A fitter reaches the plugs inside a robot's connector box through an opening in its side wall. Design what closes that opening.

Take the centre of the opening as datum. It is 110 mm wide and 146 mm high, with 20 mm corner radii. The wall is cast iron, at least 18 mm thick, and flat for 78 mm to either side of the centre and 95 mm up and down. A foam gasket, squeezed to 4 mm, lies between the wall and your part and needs even pressure all round.

Wood dust and wash-down water must stay out (IP65). There is no other load than a knock or a hand. It is opened only for repairs, with ordinary tools. We build 3,000 robots a year, with one opening each.

Even pressure on the foam decides this part. It is a flat plate of 3 mm S235, 150 by 186 mm, which overlaps the opening by 20 mm on every side. That leaves a full band for the gasket and room for screws in the middle of it.

Six M6 screws go into the iron wall, which is thick enough for blind threads, so no hole leads into the box. Four stand at the corners of a 130 by 166 mm pattern and two halfway up the long sides. Without those two, the plate would span 166 mm between screws, and the foam would push it outward there. The 6.6 mm holes leave 6.7 mm of steel to the edge.

Foam alone does not stop the screws at 4 mm: pulled tight, they would crush it beside them and bow the plate, and the pressure would no longer be even. So each screw goes through a steel spacer 4 mm long, 6.4 mm inside and 10 mm outside, which the plate pulls up against the wall. The gasket's designer is asked to make its six screw holes 10 mm instead of 6.6 mm. That leaves 5 mm of foam on either side, and the foam holds the spacers while the plate goes on.

Outline and holes are laser cut in one pass, with 6 mm corners that do not catch a sleeve. There is no bend or weld. Powder coating keeps the wash-down water off the steel.

The part in FreeCAD (millimetres):

```python
"""Box hatch. x runs across the opening and y up, from its centre; z = 0 is the face on the gasket, 4 mm out from the wall."""

import FreeCAD as App
import Part
from FreeCAD import Vector

CLEAR = {3: 3.4, 4: 4.5, 5: 5.5, 6: 6.6, 8: 9, 10: 11, 12: 13.5, 16: 17.5, 20: 22, 24: 26}
SHEET = 3
HATCH_COVER = (150, 186)
HATCH_PITCH = (130, 166)


def corners_of(size):
    return [(i * size[0] / 2, j * size[1] / 2) for i in (1, -1) for j in (1, -1)]


HATCH_SCREWS = corners_of(HATCH_PITCH) + [(way * HATCH_PITCH[0] / 2, 0) for way in (1, -1)]  # each with a steel spacer, 4 long, between plate and wall

width, height = HATCH_COVER
plate = Part.makeBox(width, height, SHEET, Vector(-width / 2, -height / 2, 0))
upright = [e for e in plate.Edges if abs(e.BoundBox.ZLength - SHEET) < 0.01]
plate = plate.makeFillet(6, upright)

holes = [Part.makeCylinder(CLEAR[6] / 2, SHEET + 2, Vector(x, y, -1)) for x, y in HATCH_SCREWS]
hatch = plate.cut(holes)

result = hatch
Part.show(result)
```
